A drone's polyethylene spray tank has a 3 mm wall that no fastener may pierce. It needs fixing points for M6 screws: four to hang it from the frame, five for pumps and a filter. One design is to serve all nine. Datum: the tank's flat outer face, at the screw's axis.

- Thread: a stainless hexagon nut M6, 10 mm across flats and 11 mm long, with a flange 14 mm across and 1.5 mm thick at one end.
- The part screwed on must bear on the nut's end, 11 mm above the datum, not on plastic.
- At the frame's four points the tank's rounded edge, of 12 mm radius, begins 9 mm from the axis on one side, and 18 mm from it on a side square to that, left or right by turns; the other sides are free.
- Pull: 250 N, when the full tank lands at three times its weight.
- Crop chemicals, 0 to 40 °C.
- 45,000 a year.

HDPE welds to HDPE, so the mount is moulded in the tank's own material and hot-plate welded on. The wall stays whole.

The nut goes in from the weld face, with its flange in a recess. Once welded, it is trapped: the flange takes the pull and the hexagon the tightening. The hub ends at 10.8 mm, 0.2 mm below the nut, so whatever is screwed on bears on steel and the plastic can't creep under the clamping.

A thin wall dislikes a pull at one spot. The foot is therefore 36 mm square and, once welded, 3 mm thick, which brings 250 N down to about 0.2 MPa on average over the weld. It is shifted 8 mm off the axis, because the tank's edge leaves only 9 mm on one side. The foot reaches 10 mm there, where the rounding has dropped by only 0.04 mm, which the weld fills. The pull is then about 9 mm off the weld's middle, and the near edge bears about 0.6 MPa: still little for HDPE, which yields at some 20 MPa. Five ribs carry the pull from the 17 mm hub out to the foot, on the three sides where the foot has room.

All of it draws in one direction, without slides.

The foot is moulded 4 mm thick, 1 mm of it below the datum, and its recess is 2.5 mm deep. In a recess only as deep as the flange, 1.5 mm, the steel would lie flush with the weld face and meet the hot plate, and the foot would have no plastic to melt away. The weld uses up that 1 mm, which sets the flange on the tank's wall and the nut's end at 11 mm.

CAD program (CadQuery, mm):

```python
"""Tank mount. Hot-plate welded on the tank's whole wall, with a nut trapped in it; it spreads the bolt's pull."""

import math
import cadquery as cq

DRAFT = 1.0  # mouldings
CORE_DRAFT = 2.0
PIN_DRAFT = 0.6  # the nut's hexagonal bore
MOUNT_W, MOUNT_T, MOUNT_H, MOUNT_HUB, MOUNT_OFFSET, MOUNT_NUT = 36, 3, 11, 17, 8, (10, 14, 1.5)  # welded on the tank; the nut: across flats, flange, its thickness
MOUNT_MELT = 1  # of the foot, below the datum: keeps the nut off the hot plate, and is used up by the weld


def widened(size, height, draft):
    """The size across a drafted bore, at the wide end."""
    return size + 2 * height * math.tan(math.radians(draft))


def rib(end):
    """A side profile whose flanks are those of a drafted plan."""
    profile = (
        cq.Workplane("XZ")
        .polyline([(6, 0), (end, 0), (end - 0.2, MOUNT_T + 0.5), (8, MOUNT_H - 1), (6, MOUNT_H - 1)])
        .close()
        .extrude(10, both=True)
    )
    plan = cq.Workplane("XY").rect(80, 2.2).extrude(MOUNT_H, taper=DRAFT)
    return profile.intersect(plan)


flats, flange, thick = MOUNT_NUT
reach = MOUNT_W / 2 + MOUNT_OFFSET - 3

foot = cq.Sketch().rect(MOUNT_W, MOUNT_W).vertices().fillet(6)
part = (
    cq.Workplane("XY", origin=(MOUNT_OFFSET, 0, -MOUNT_MELT))
    .placeSketch(foot)
    .extrude(MOUNT_MELT + MOUNT_T, taper=CORE_DRAFT)
)
hub = cq.Workplane("XY").circle(MOUNT_HUB / 2).extrude(MOUNT_H - 0.2, taper=DRAFT)
part = part.union(hub)

for angle, end in ((0, reach), (-45, reach - 4), (45, reach - 4), (-90, MOUNT_W / 2 - 2), (90, MOUNT_W / 2 - 2)):
    part = part.union(rib(end).rotate((0, 0, 0), (0, 0, 1), angle))

pocket = (
    cq.Workplane("XY", origin=(0, 0, -MOUNT_MELT))
    .circle(widened(flange + 0.2, thick + MOUNT_MELT, CORE_DRAFT) / 2)
    .extrude(thick + MOUNT_MELT, taper=CORE_DRAFT)
)
bore = (
    cq.Workplane("XY")
    .polygon(6, widened(flats - 0.05, MOUNT_H, PIN_DRAFT) * 2 / math.sqrt(3))
    .extrude(MOUNT_H, taper=PIN_DRAFT)
)

result = part.cut(pocket).cut(bore)
```
